A sheet-metal hood with lamps and a navigation scanner sits on a steel deck at the top of a stacker's mast. This part is its floor.

Datum: the mast's centre line and the front of its uprights; distances run forward.
- The hood's inner wall passes through (±86, 187), (±427, 73) and (±427, -171).
- The uprights reach 350 mm to each side, from 0 backward.
- Chain anchors and a hose elbow stand on the deck within 164 mm of centre, up to 138 mm forward.
- The deck is 25 mm thick, with holes for M6 screws from below at (±210, 115) and (±280, 89). No spanner reaches inside the closed hood.
- Two M5 screw heads, 8.5 mm in diameter, stand on the deck at (±18, 163). A cable with a grommet for a 16 mm hole comes up at (-60, 157), through a 22 mm hole in the deck that also clears the grommet's 19 mm lower lip.
- 30 a year.

The floor joins the hood's walls and gives the screws something to hold; the deck below carries the weight. So 3 mm S235 sheet is enough, laser-cut and welded to the wall.

Its outline follows the inside of the wall. The middle is cut out 172 mm to each side and up to 142 mm forward, which clears the hose elbow by 8 and 4 mm. Behind that, the floor continues as two arms beside the mast, 22 mm from the uprights, and stiffens the long side walls.

Since nobody can hold a nut inside, the four screw positions have 8.7 mm holes for pressed-in M6 nuts, and the hood is unscrewed from below. Three 16 mm holes clear the two screw heads and take the cable's grommet, so the floor lies flat on the deck.

The model, in CadQuery:

```python
"""Hood floor. x runs across from the mast's centre line, y backward with the front of the uprights at y = 975, z up from the deck."""

import cadquery as cq

SIDES = (1, -1)  # the side of +x first
GROMMET_HOLE = 16
MAST_HALF = 350
MAST_Y = 975
CROSS_T = 25
CROSS_Y = MAST_Y - CROSS_T
HOOD_T = 3
HOOD = [(87, 785), (430, 900), (430, 1149)]  # half of the plan
HOOD_SCREWS, HOOD_NUT_HOLE = [(s * x, y) for s in SIDES for x, y in ((210, 860), (280, 886))], 8.7
EYE_Y = 812
EYE_PITCH = 36
EYE_CABLE = (-60, 818)


def both(half):
    """A whole outline from its right half."""
    return [*half, *((-x, y) for x, y in reversed(half))]


# cut away at the back for the mast
notch = (
    cq.Workplane("XY")
    .polyline(both([(172, 833), (172, CROSS_Y - 2), (MAST_HALF + 22, CROSS_Y - 2), (MAST_HALF + 22, HOOD[-1][1])]))
    .close()
    .extrude(HOOD_T)
    .edges("|Z and <Y")
    .fillet(10)
)

# the inside of the hood
floor = (
    cq.Workplane("XY")
    .polyline(both(HOOD))
    .close()
    .offset2D(-HOOD_T, "intersection")
    .extrude(HOOD_T)
    .edges("|Z")
    .fillet(4)
    .cut(notch)
)

floor = (
    floor.faces(">Z")
    .workplane(origin=(0, 0, 0))
    .pushPoints(HOOD_SCREWS)
    .hole(HOOD_NUT_HOLE)
    .pushPoints([*((s * EYE_PITCH / 2, EYE_Y) for s in SIDES), EYE_CABLE])
    .hole(GROMMET_HOLE)  # for the two screw heads on the deck, and the cable's grommet
)

result = floor
```
